A powered hip joint pushes on the thigh through a padded wrap, worn over trousers. Datum: the leg's axis, with angles from straight outward, negative toward the front.

- Thigh girth 465 mm, to be let out by at least 50 mm without a gap.
- Peak push 187 N, forward or back, for up to two seconds.
- It is sewn to a rigid shell on the outside of the leg: 77 mm inner radius, 60 mm high with its upper edge 93 mm below the hip axis, with two rows of six holes at ±38 degrees, 10 mm apart.
- A 62 mm wide strap is sewn to its front end and pulls it toward the shell.
- The same piece serves both legs; 40 a year, cut and sewn in house.

Letting out without a gap decides the length. The cuff goes right round and then laps its own tongue by 80 degrees, about 110 mm, so 50 mm more girth still leaves some 60 mm of overlap. Cut flat, it is a plain strip about 590 mm long.

It is 67 mm high, which covers the shell's 60 mm. Over the 148 mm width of the thigh, 187 N gives 187 / (148 × 67) = 0.019 N/mm² on average at the peak.

The fabric is 3 mm thick, for padding between leg and shell. The lap lies in front, where the wearer can reach it, and ends short of the shell, so the cloth isn't doubled under the hard part. With straight, equal edges the strip can be turned over for the other leg.

The model, in CadQuery:

```python
"""Thigh cuff, drawn as worn on the left leg.

The z axis is the leg's axis, with z = 0 at the hip axis and z up; x points outward and y to the back.
"""

import math
import cadquery as cq

LEG_X, HIP_X = 82, 173  # middle of the body to the leg's axis and to the outer face of the hip joint's frame
LOWER_ARM_Z = -13
CUFF_T = 3
ARM_GAP = 1
RADIUS = HIP_X + LOWER_ARM_Z - ARM_GAP - LEG_X
LOW, HIGH = -160, -93
TONGUE, LAP_END = 160, 80
LAP_STEP, LAP_RISE = CUFF_T + 0.2, 60  # the cuff climbs on to its own long tongue, and ends under the strap, short of the shell


def polar(radius, degrees):
    return radius * math.cos(math.radians(degrees)), radius * math.sin(math.radians(degrees))


first, lap, last = -TONGUE, 360 - TONGUE, 360 - LAP_END
rise = lap - LAP_RISE  # where the cuff leaves its circle to climb
radius = RADIUS - CUFF_T / 2
slant, flat = 1 / math.tan(math.radians(LAP_RISE / 2)), LAP_STEP
lead = flat + LAP_STEP * slant
rise_radius = radius + (LAP_STEP - (lead + flat) * slant) / 2

# centre of the climbing arc
along_x, along_y = polar(lead, rise + 90)
in_x, in_y = polar(radius - rise_radius, rise)
rise_x, rise_y = along_x + in_x, along_y + in_y


def face_points(out):
    """Points along one face of the cuff, so far out from its middle line."""
    climb = [polar(rise_radius + out, a) for a in (rise, (rise + lap) / 2, lap)]
    return (
        [polar(radius + out, a) for a in (first, (first + rise) / 2, rise)]
        + [(rise_x + x, rise_y + y) for x, y in climb]
        + [polar(radius + LAP_STEP + out, a) for a in (lap, (lap + last) / 2, last)]
    )


inner = face_points(-CUFF_T / 2)
outer = face_points(CUFF_T / 2)

# From its tongue in front, past the shell and round the leg to its lap, which the strap draws over the tongue.
result = (
    cq.Workplane("XY", origin=(0, 0, LOW))
    .moveTo(*inner[0])
    .threePointArc(inner[1], inner[2])
    .lineTo(*inner[3])
    .threePointArc(inner[4], inner[5])
    .lineTo(*inner[6])
    .threePointArc(inner[7], inner[8])
    .lineTo(*outer[8])
    .threePointArc(outer[7], outer[6])
    .lineTo(*outer[5])
    .threePointArc(outer[4], outer[3])
    .lineTo(*outer[2])
    .threePointArc(outer[1], outer[0])
    .close()
    .extrude(HIGH - LOW)
)
```
